Panels, lamps, a fuel valve and a battery tray are screwed to the tube frame of a slope mower. One small welded piece should serve all 19 places.

1. Stands on round tubes of 35 mm and of 22 mm; under two lamps, which have a 5.5 mm long M6 stud, it lies flat on a 35 mm tube.
2. Where it stands, it takes an M6 flange bolt, 10 mm long, with its head 14.2 mm across, or the valve's M6 stud. The bolt's axis is 15 mm from the tube's surface, and the clamped sheet is 2 or 3 mm thick.
3. There is no room to hold a nut behind most of them.
4. Worst load: six of them hold the 30 kg battery tray. At 5 g that is about 250 N each, in any direction.
5. Welded to the frame and painted with it.
6. 3,800 a year.

At 3,800 a year and one shape, this is a blank for the laser: S235 sheet, 22 × 25 mm, with two 8 mm corner radii at the free end. The foot is straight. A saddle would fit only one of the two tube sizes, while a straight edge sits on both and the weld fills the small gap.

Thickness comes from the thread. Nobody can hold a nut, so the M6 is tapped into the piece, and 6 mm gives one diameter of engagement. A 10 mm bolt through 3 mm of sheet still passes right through it. Bending at the weld is then no issue: 250 N × 15 mm over 132 mm³ is 28 MPa. With the hole 15 mm out, the bolt's head stays 8 mm from the tube, clear of the weld.

The model, in CadQuery:

```python
"""Tab."""

import cadquery as cq

TAB_W, TAB_T, TAB_H = 22, 6, 15  # the small welded tab with an M6 hole

result = (
    cq.Workplane("XY")
    .moveTo(-TAB_W / 2, -TAB_H)
    .lineTo(TAB_W / 2, -TAB_H)
    .lineTo(TAB_W / 2, 10)
    .lineTo(-TAB_W / 2, 10)
    .close()
    .extrude(-TAB_T)
    .edges("|Z and >Y")
    .fillet(8)
    .moveTo(0, 0)
    .cut(cq.Workplane("XY").circle(6 / 2).extrude(-TAB_T))
)
```
